- Grips a dividing head's spindle so that it cannot turn under the cutter, and lets it run free when released.
- Must hold 20 N m. Quantity: 1,500 a year.
- Datum: the spindle axis, z up, x toward the locking screw.
- Spindle journal: 27.985 diameter, hardened and ground, oiled.
- Housing: a round room 46 diameter and 18.5 long. A slot 18 wide, centred on the axis, runs up from it to a round end at z 33.5, and can take the torque.
- Locking screw: comes along x at z 23, with a flat point 5.5 in diameter. Released, the point stands at x 7.5. It pushes toward the slot's far wall.

To hold 20 N m at 14 mm radius with friction of 0.15, each side must press with 20 / (2 x 0.15 x 0.014) = 4,800 N. A slit collar gets this from a smaller push. It hinges at its back, 17.5 mm below the axis, and the screw acts 23 mm above, so 4,800 x 17.5 / 40.5 = 2,100 N is enough.

The collar must bend at every locking and still slide well on the steel, so it is ductile iron, milled, bored to 28 mm and slit 2 mm wide. The ring is 42 mm outside and 14 mm wide, with a 7 mm wall.

The two lugs are 17.7 mm wide together and stop the collar turning in its slot. The 0.3 mm left on the screw's side lets the collar spring open. Fillets of 3.2 mm ease the corners where lugs meet ring. The point sits in a 5.8 mm seat, 1.2 mm deep, which keeps it on the lug.

The part in build123d (millimetres):

```python
"""Lock sleeve. A slit collar; the locking screw squeezes its two lugs against the wall of their slot.

Here y is up, x points toward the locking screw, and z runs along the spindle from the collar's end face.
"""

from build123d import *

EDGE = 0.5
JOURNAL_D = 28
LOCK_Z = 23
LOCK_OD, LOCK_W, LUG_W, LUG_PLAY, LOCK_SLIT = 42, 14, 18, 0.3, 2  # the play lies on the locking screw's side
LOCK_HOLE_D = 5.8
LOCK_TIP = -7.5
LOCK_ROOM_TOP = 24.5
CUT = Mode.SUBTRACT


def across(x=0, y=0, z=0, angle=0):
    """A frame whose z points along x, toward the locking screw; angles are those seen from there."""
    return Pos(x, y, z) * Plane.YZ.location * Rot(0, 0, angle)


def rounds(start, *steps, mode=Mode.ADD):
    """Cylinders along z, end to end; each step is (diameter, where it ends)."""
    for d, end in steps:
        with Locations((0, 0, (start + end) / 2)):
            Cylinder(d / 2, abs(end - start), mode=mode)
        start = end


def lock_outline():
    with BuildSketch() as outline:
        Circle(LOCK_OD / 2)
        SlotCenterPoint((-LUG_PLAY / 2, LOCK_ROOM_TOP / 2), (-LUG_PLAY / 2, LOCK_ROOM_TOP - EDGE), LUG_W - LUG_PLAY)
        fillet(outline.vertices().filter_by(lambda v: 1 < v.Y < LOCK_OD / 2), 3.2)
    return outline.sketch


with BuildPart() as sleeve:
    extrude(lock_outline(), LOCK_W)
    Hole(JOURNAL_D / 2)
    Box(LOCK_SLIT, LOCK_OD, LOCK_W, align=(Align.CENTER, Align.MIN, Align.MIN), mode=CUT)
    with Locations(across(0, LOCK_Z, LOCK_W / 2)):
        rounds(-LOCK_TIP, (LOCK_HOLE_D, LOCK_OD), mode=CUT)

result = sleeve.part
```
